- A push key on a robot's wrist. It passes a thumb's press to a switch and shows the light of a lamp beside that switch.
- Datum: top face of a soft silicone mat, 2.5 mm thick, with a Ø4.7 hole for the key. The mat is also the return spring. At one key of the five it rises 1 mm above the datum, with a Ø6 recess for the key.
- Under the mat, a plastic plate with a Ø12 hole runs from 2.5 to 4.5 below the datum.
- The switch's top lies 6.4 below the datum, and must not be pressed at rest.
- It must be felt through a glove, must not fall out, and must seal against splashes.
- Colour green; 2,000 a year.

Tinted silicone lets the lamp shine through, and is soft enough to be pulled through the mat. The key is compression-moulded in one piece, with the mould parted at its collar.

The mat holds it by a waist: Ø5 in a Ø4.7 hole, which is tight enough to seal and makes the mat spring the key back. Above, a head of Ø6 stands 1.4 mm over the datum, and so 0.4 mm over the raised part of the mat, with its edge rounded to R1 for the thumb. Below, a collar of Ø7.5, 1 mm thick, keeps the key from being pulled out, and moves freely in the plate's Ø12 hole.

A plunger of Ø3 goes on down to 6.1 mm under the mat's face. That leaves 0.3 mm to the switch, so the key does not press it at rest.

The model, in FreeCAD:

```python
"""Green key. A tinted plunger over a switch and its lamp; the mat grips its waist and springs it back."""

import FreeCAD as App
import Part
from FreeCAD import Vector


class PAD:
    thickness = 2.5
    key = 6
    board_depth = 8.5
    switch = 2.1
    key_play = 0.3
    key_waist = 5


def steps(z, *lengths):
    """A stepped outline from z: each (diameter, end) is one cylinder."""
    points = []
    for d, end in lengths:
        if points and points[-1][0] == d / 2:
            points[-1] = (d / 2, end)
        elif end != z:
            points += [(d / 2, z), (d / 2, end)]
        z = end
    return points


def revolved(outline):
    """A solid from (radius, z) corners."""
    points = [Vector(r, 0, z) for r, z in outline]
    face = Part.Face(Part.makePolygon(points + points[:1]))
    return face.revolve(Vector(0, 0, 0), Vector(0, 0, 1), 360)


def rod(z, *lengths):
    return revolved([(0, z), *steps(z, *lengths), (0, lengths[-1][1])])


key = rod(PAD.switch + PAD.key_play - PAD.board_depth, (PAD.key / 2, -PAD.thickness - 1), (PAD.key + 1.5, -PAD.thickness), (PAD.key_waist, 0), (PAD.key, 1.4))
key = key.makeFillet(1, [e for e in key.Edges if e.BoundBox.ZMin > 1.4 - 0.001])

result = key
Part.show(result)
```
